Two of these plates, one on each side of an 18 mm wide motor mount, form a leg of a small quadcopter and together take 35 N up from the floor in a hard landing. With u outward from the motor's axis and z up from the floor, M3 screws hold each plate to the mount at (-28.5, 82.5) and (13.2, 76.5) and to cross spacers at (12.2, 60) and (0, 7), the lower spacer carrying a rubber roller of 14 mm that must be free to squash by 2.5 mm. The motor's seat bulges past the mount's sides from u = -13.3 to 9.9, with screw heads below it down to z = 71.4, the turning can of 31 mm diameter starts at z = 82.5, and the arm's tube begins at u = -36; 400 plates are needed a year.

Everything lies in one plane, so this is a flat blank: 6061-T6, 1.2 mm thick, laser-cut and anodised. The lower edge stops at z = 2.5 mm, so the rubber has its full stroke before metal meets the floor.

An open notch from u = -21 to 10 mm, down to z = 64.5, lets the motor's seat bulge through. It also leaves about 7 mm under the motor's screw heads. The short post outside the notch ends at z = 81.5, 1 mm below the turning can. The inner post can rise to 87 mm, because the can does not reach it.

Below the notch the plate tapers to the foot. A four-sided window leaves two struts, 5 to 7 mm wide, which run from the foot to the two mount screws. Four 3.2 mm holes take the M3 screws.

CAD program (FreeCAD, mm):

```python
"""Leg plate, drawn lying flat: x is the brief's u, y is its height z above the floor, and the thickness runs along the program's z."""

import math

import FreeCAD as App
import Part
from FreeCAD import Vector

M3_CLEAR = 3.2
THIN_SHEET = 1.2
ARM_TIP = -36
BLOCK_END = -21
FOOT_D = 14
FOOT_STROKE = 2.5
LEG_OUTLINE = [(-4.4, FOOT_STROKE, 5.4), (4.4, FOOT_STROKE, 5.4), (16.5, 48, 30), (16.5, 81.5, 3.5), (10, 81.5, 1.5), (10, 64.5, 2), (BLOCK_END, 64.5, 2),
               (BLOCK_END, 87, 5), (ARM_TIP, 87, 5), (ARM_TIP, 61.5, 6), (-16.5, 45, 10)]
LEG_WINDOW = [(0, 11.5, 1.5), (10.5, 47, 15), (10.5, 56, 1.5), (-13.5, 56, 1.5)]
MOUNT_SCREWS = [(-28.5, 82.5), (13.2, 76.5)]
SPACER_PLACES = [(12.2, 60), (0, FOOT_D / 2)]


def outline(corners):
    """A face through corners (x, y, radius)."""
    points = [Vector(x, y, 0) for x, y, r in corners]
    arcs = []
    for i, (x, y, r) in enumerate(corners):
        corner = points[i]
        back = (points[i - 1] - corner).normalize()
        ahead = (points[(i + 1) % len(points)] - corner).normalize()
        half = back.getAngle(ahead) / 2
        setback = r / math.tan(half)
        middle = corner + (back + ahead).normalize() * (r / math.sin(half) - r)
        arcs.append((corner + back * setback, middle, corner + ahead * setback))

    edges = []
    for i, (start, middle, end) in enumerate(arcs):
        edges.append(Part.LineSegment(arcs[i - 1][2], start).toShape())
        edges.append(Part.Arc(start, middle, end).toShape())
    return Part.Face(Part.Wire(edges))


plate = outline(LEG_OUTLINE).extrude(Vector(0, 0, THIN_SHEET))
plate = plate.cut(outline(LEG_WINDOW).extrude(Vector(0, 0, THIN_SHEET)))
for x, y in MOUNT_SCREWS + SPACER_PLACES:
    plate = plate.cut(Part.makeCylinder(M3_CLEAR / 2, THIN_SHEET, Vector(x, y, 0)))

result = plate
Part.show(result)
```
